The head of our toy robot has an opening in the top, and a black ornament is to fill it: something like the fittings on a space helmet.

From the head's centre, with x sideways, y back and z up, the head is an oval turned about x, 79 mm to each end and 48 mm in radius. Seen from the front, the opening's lower edge is an arc from z = 38.8 in the middle to 33.8 at x = ±29.6. There it steps up to 39.6 and ends at x = ±36.2. The lower corners have a 4 mm radius. These sizes hold at the seam of the head's shells, y = 0; from there the opening narrows by 0.6° a side toward front and back.

The head is closed from front and back. Its two upper screws, 2.6 mm thick, run along y at x = ±20, z = 29. Between the front and rear shells they cross a free gap from y = -17.5 to -16.

The carton's lid is 64.5 mm above the centre. Children will lift the toy by this piece, with about 4 N. 60,000 a year.

The piece must look like part of the head and carry the toy's weight. I mould it in black ABS as a thin cap that follows the head's own oval, with 0.15 mm of gap round the opening.

On it stand two rounded ridges, each 9.8 mm wide, at x = ±30.7, and in the middle a round collar with a knob. The knob is 24 mm across, a good size for small fingers, and ends at z = 54.5, well under the carton's lid. Ridges, collar and knob are hollow underneath, so the wall stays near 1.5 mm and doesn't sink.

For fastening I use the screws that are there anyway. Two tabs, 8 mm wide and 1.4 mm thick at their ends, hang down into the 1.5 mm gaps, each with a 2.9 mm hole. The head's screws pass through them, so the crown can't be lifted off while the head is closed. The knob's middle is 16.75 mm behind the tabs, so a lift also tips the cap on to the opening's front edge, about 11 mm ahead of them. The two screws then share up to 4 × (16.75 + 11) / 11 = 10 N, or 5 N each, which is still little. The cap draws upward from its mould, and the two cross holes need a slide each.

CAD program (FreeCAD, mm):

```python
"""Crown."""

import FreeCAD as App
import Part
from FreeCAD import Vector
from math import acos, hypot, pi, radians, sqrt, tan

WALL = 1.5
DRAFT = 1
PIN_DRAFT = 0.6  # on bosses, wells and ribs
GAP = 0.15  # round a piece that lies in an opening
CLEAR_D = 2.9
HEAD_A, HEAD_R = 79, 48  # half axes of the oval
HEAD_SCREWS = [(-20, 29), (20, 29), (-42, -26), (42, -26)]
HEAD_JOIN_Y = -16  # rear face of the gaps that take the tabs
CROWN_EDGE = [(0, 38.8), (29.6, 33.8), (29.6, 39.6), (36.2, 39.6)]  # lower edge, one half
RIDGE_X, RIDGE_W, RIDGE_EDGE_R = 30.7, 9.8, 4.6
RIDGE = [(17.8, 30), (17.5, 45.3), (10, 47.6), (3.5, 48.4)]  # side view, one half
COLLAR_R, COLLAR_TOP = 17.3, 51.3
KNOB_R, KNOB_TOP = 12, 54.5
CROWN_TAB_W = 8
LEFT = 1
RIGHT = -1
BEHIND = Vector(0, 1, 0)


def slope(degrees):
    return tan(radians(degrees))


def both_halves(half):
    """A symmetric outline from its half at +x."""
    return half + [(-x, y) for x, y in reversed(half) if x]


def closed(points):
    return Part.makePolygon(points + points[:1])


def rib(at, length, wide, thick, draft=PIN_DRAFT):
    """An upright rib, wide x thick at its start, which thickens by its draft."""
    more = 2 * length * slope(draft)
    sections = []
    for height, grown in ((0, 0), (length, more)):
        x, y = (wide + grown) / 2, (thick + grown) / 2
        sections.append(closed([at + Vector(i * x, j * y, height) for i, j in ((-1, -1), (1, -1), (1, 1), (-1, 1))]))
    return Part.makeLoft(sections, True, True)


def rounded_prism(profile, x0, x1, level, radius, inset):
    """A side view (y, z) drawn from x0 to x1, drafted about the height `level`, with all edges rounded."""
    lean = lambda z: (z - level) * slope(DRAFT)
    side = Part.Face(closed([Vector(x0, y, z) for y, z in profile]))
    core = side.makeOffset2D(-radius, 2).Faces[0].extrude(Vector(x1 - x0, 0, 0))
    reach = max(y for y, z in profile)
    low, high = min(z for y, z in profile), max(z for y, z in profile)
    front = closed([
        Vector(x0 + radius + lean(low), -reach, low),
        Vector(x1 - radius - lean(low), -reach, low),
        Vector(x1 - radius - lean(high), -reach, high),
        Vector(x0 + radius + lean(high), -reach, high),
    ])
    core = core.common(Part.Face(front).extrude(Vector(0, 2 * reach, 0))).Solids[0]
    return core.makeOffsetShape(radius - inset, 1e-4)


def opening_outline(y, grow):
    """The outline of the opening at y, with its lower corners rounded."""
    middle, corner, step, end = CROWN_EDGE
    rise = middle[1] - corner[1]
    arc_r = (corner[0] ** 2 + rise ** 2) / (2 * rise)
    arc_z = middle[1] - arc_r
    # centre of the corner's rounding, and the direction to it from the centre of the arc
    corner_r = 4
    cx = corner[0] - corner_r
    dz = sqrt((arc_r + corner_r) ** 2 - cx ** 2)
    cz = arc_z + dz
    ux, uz = cx / (arc_r + corner_r), dz / (arc_r + corner_r)
    arc_r -= grow
    corner_r += grow
    size = hypot(1 - ux, uz)
    ax, az = ux * arc_r, arc_z + uz * arc_r
    mx, mz = cx + corner_r * (1 - ux) / size, cz - corner_r * uz / size
    bx = cx + corner_r

    half = [(bx, cz), (step[0] + grow, step[1] - grow), (end[0] + grow, end[1] - grow), (end[0] + grow, 70 + grow)]
    sides = Part.makePolygon([Vector(x, y, z) for x, z in both_halves(half)])
    lower = Part.Arc(Vector(-ax, y, az), Vector(0, y, arc_z + arc_r), Vector(ax, y, az)).toShape()
    right = Part.Arc(Vector(ax, y, az), Vector(mx, y, mz), Vector(bx, y, cz)).toShape()
    left = Part.Arc(Vector(-bx, y, cz), Vector(-mx, y, mz), Vector(-ax, y, az)).toShape()
    return Part.Wire([lower, right] + sides.Edges + [left])


def crown_opening(grow=0):
    """The opening in the top of the head; it narrows away from the seam."""
    narrowed = grow - 40 * slope(PIN_DRAFT)
    seam = opening_outline(0, grow)
    rear = Part.makeLoft([seam, opening_outline(40, narrowed)], True, True)
    front = Part.makeLoft([seam, opening_outline(-40, narrowed)], True, True)
    return rear.fuse(front)


def ridge(x, inset):
    return rounded_prism(both_halves(RIDGE), x - RIDGE_W / 2, x + RIDGE_W / 2, RIDGE[1][1], RIDGE_EDGE_R, inset)


def round_step(r0, r1, z0, z1, radius):
    """A drafted disc from z0 to z1 with its upper edge rounded."""
    disc = Part.makeCone(r0, r1, z1 - z0, Vector(0, 0, z0))
    return disc.makeFillet(radius, [e for e in disc.Edges if e.CenterOfMass.z > z1 - 0.01])


def crown_form(inset):
    """The top of the head with its two ridges, the collar and the knob."""
    collar, knob, foot = COLLAR_R - inset, KNOB_R - inset, HEAD_R - 8
    x_end = RIDGE_X + 10
    start = acos(x_end / (HEAD_A - inset))
    oval = Part.Ellipse(Vector(0, 0, 0), HEAD_A - inset, HEAD_R - inset)
    arc = Part.ArcOfEllipse(oval, start, pi - start).toShape()
    height = (HEAD_R - inset) * sqrt(1 - (x_end / (HEAD_A - inset)) ** 2)
    ends = Part.makePolygon([Vector(-x_end, height, 0), Vector(-x_end, 0, 0), Vector(x_end, 0, 0), Vector(x_end, height, 0)])
    head = Part.Face(Part.Wire([arc] + ends.Edges)).revolve(Vector(0, 0, 0), Vector(1, 0, 0), 360)
    ridges = [ridge(hand * RIDGE_X, inset) for hand in (LEFT, RIGHT)]
    steps = [
        round_step(collar + 0.4, collar, foot, COLLAR_TOP - inset, 4.5 - inset),
        round_step(knob + 0.1, knob, COLLAR_TOP - inset, KNOB_TOP - inset, 0.6),
    ]
    return head.multiFuse(ridges + steps).removeSplitter()


def crown_holes():
    return [(x, HEAD_JOIN_Y - WALL / 2, z) for x, z in HEAD_SCREWS if z > 0]


crown = crown_form(0).cut(crown_form(WALL))
crown = crown.common(crown_opening(-GAP))

# the tabs end inside the wall that they stand on
tab_form = crown_form(WALL / 2)
tabs = [rib(Vector(x, y, z - CROWN_TAB_W / 2), 25, CROWN_TAB_W, WALL - 0.1).common(tab_form) for x, y, z in crown_holes()]
crown = crown.multiFuse(tabs).removeSplitter()
for x, y, z in crown_holes():
    crown = crown.cut(Part.makeCylinder(CLEAR_D / 2, 2 * WALL, Vector(x, y - WALL, z), BEHIND))

result = crown
Part.show(result)
```
